In this servo the second reduction gear has to turn directly above the motor's pinion, over a fixed tower that roofs it.

Heights from the servo's underside:
- The tower is 7 mm wide up to 27.6 mm, then 4.2 mm wide up to 29.85 mm, where it carries the gear. A 1.5 mm steel pin rises from it into the roof, whose face is at 34.8 mm.
- On a parallel axis 9.0 mm away, the driver has 11 teeth, module 0.3, shift +0.32, from 23.75 to 26.55 mm. Its own wheel lies below 23.75 mm and may rise 0.2 mm.
- On that same axis the driven wheel has 35 teeth, module 0.4, shift -0.3, from 31.6 to 34.7 mm. A 6.9 mm pinion hangs under it down to 26.65 mm and can sink 0.2 mm.

All teeth are 20°. Expect 0.043 N·m at stall and 614 rpm free, greased. Make 200,000 a year.

The tower decides the shape: the hub becomes a bell that drops over it. The hollow is 8.3 mm wide at its mouth and 5.7 mm deep, and narrows by 6° a side, so the mould core lets go easily. It still clears the tower's shoulder by about 0.35 mm. The bell's ceiling rests on the tower, and above it a 1.53 mm bore runs 4.65 mm along the pin.

Centres of 9.0 mm give 2 × 9 / 0.3 - 11 = 49 teeth for the wheel and 2 × 9 / 0.4 - 35 = 10 for the pinion. The wheel is 1.8 mm thick, from 24.3 to 26.1 mm; that keeps 0.2 mm to the parts above and below at the ends of their play.

The pinion's teeth carry 0.043 N·m / 2 mm = 22 N over 3 mm of face. Moulded acetal suits that and runs well on steel. End play is 0.15 mm at each face.

The part in CadQuery (millimetres):

```python
"""Second gear. Its z = 0 is the wheel's underside, 24.3 above the servo's underside."""

from math import acos, cos, degrees, hypot, radians, sin, tan
import cadquery as cq

DRAFT = 0.6
WALL = 1.1
INSIDE_R = 0.4
# module, pinion, wheel, pinion_shift, wheel_shift, backlash
STAGE_2 = 0.3, 11, 49, 0.32, -0.32, 0.08
STAGE_3 = 0.4, 10, 35, 0.3, -0.3, 0.06
PRESSURE_ANGLE = 20
ROOT_FILLET = 0.4  # in modules, where flank and root meet
THRUST_PLAY = 0.15
GEAR_BORE = 1.53
SOCKET_Z = 34.8
GEAR_2_Z = 24.3
GEAR_2_FACE = 1.8
GEAR_2_H = SOCKET_Z - THRUST_PLAY - GEAR_2_Z
BELL_D, BELL_BORE, BELL_H, BELL_DEPTH, BELL_DRAFT = 10, 8.3, 6.7, 5.7, 6  # gear 2's hub covers the tower


def polar(radius, angle):
    return radius * cos(radians(angle)), radius * sin(radians(angle))


def involute_outline(module, teeth, shift, backlash):
    """Spur teeth whose round roots are filleted into the flanks, the first on +x."""
    pitch_r = module * teeth / 2
    base_r = pitch_r * cos(radians(PRESSURE_ANGLE))
    tip_r, root_r = pitch_r + module * (1 + shift), pitch_r - module * (1.25 - shift)
    foot_r = root_r + module / 4
    start_r = max(base_r, foot_r)
    thickness = module * (radians(90) + 2 * shift * tan(radians(PRESSURE_ANGLE)) - backlash)

    def roll(radius):
        angle = acos(base_r / radius)
        return tan(angle) - angle

    flank = [(r, degrees(thickness / (2 * pitch_r) + roll(pitch_r) - roll(r))) for r in (start_r, (start_r + tip_r) / 2, tip_r)]
    (_, foot), (middle_r, middle), (_, tip) = flank
    pitch = 360 / teeth
    outline = cq.Workplane("XY").moveTo(*polar(foot_r, -foot))
    for k in range(teeth):
        turn = pitch * k
        if foot_r < start_r:
            outline = outline.lineTo(*polar(start_r, turn - foot))
        outline = (
            outline.threePointArc(polar(middle_r, turn - middle), polar(tip_r, turn - tip))
            .lineTo(*polar(tip_r, turn + tip))
            .threePointArc(polar(middle_r, turn + middle), polar(start_r, turn + foot))
        )
        if foot_r < start_r:
            outline = outline.lineTo(*polar(foot_r, turn + foot))
        outline = outline.threePointArc(polar(root_r, turn + pitch / 2), polar(foot_r, turn + pitch - foot))
    wire = outline.close().val()
    roots = sorted(wire.Vertices(), key=lambda v: hypot(v.X, v.Y))[:2 * teeth]
    return cq.Workplane("XY").add(wire.fillet2D(ROOT_FILLET * module, roots)).toPending()


def pinion_outline(stage):
    module, pinion, _, pinion_shift, _, backlash = stage
    return involute_outline(module, pinion, pinion_shift, backlash)


def wheel_outline(stage):
    module, _, wheel, _, wheel_shift, backlash = stage
    return involute_outline(module, wheel, wheel_shift, backlash)


bell = (
    cq.Workplane("XY")
    .circle(BELL_D / 2)
    .extrude(BELL_H, taper=DRAFT)
    .faces(">Z")
    .edges()
    .fillet(INSIDE_R + WALL / 2)
)
hollow = (
    cq.Workplane("XY")
    .circle(BELL_BORE / 2)
    .extrude(BELL_DEPTH, taper=BELL_DRAFT)
    .faces(">Z")
    .edges()
    .fillet(INSIDE_R)
)
bore = cq.Workplane("XY").circle(GEAR_BORE / 2).extrude(GEAR_2_H)

result = (
    wheel_outline(STAGE_2)
    .extrude(GEAR_2_FACE)
    .union(bell)
    .union(pinion_outline(STAGE_3).extrude(GEAR_2_H))
    .cut(hollow)
    .cut(bore)
)
```
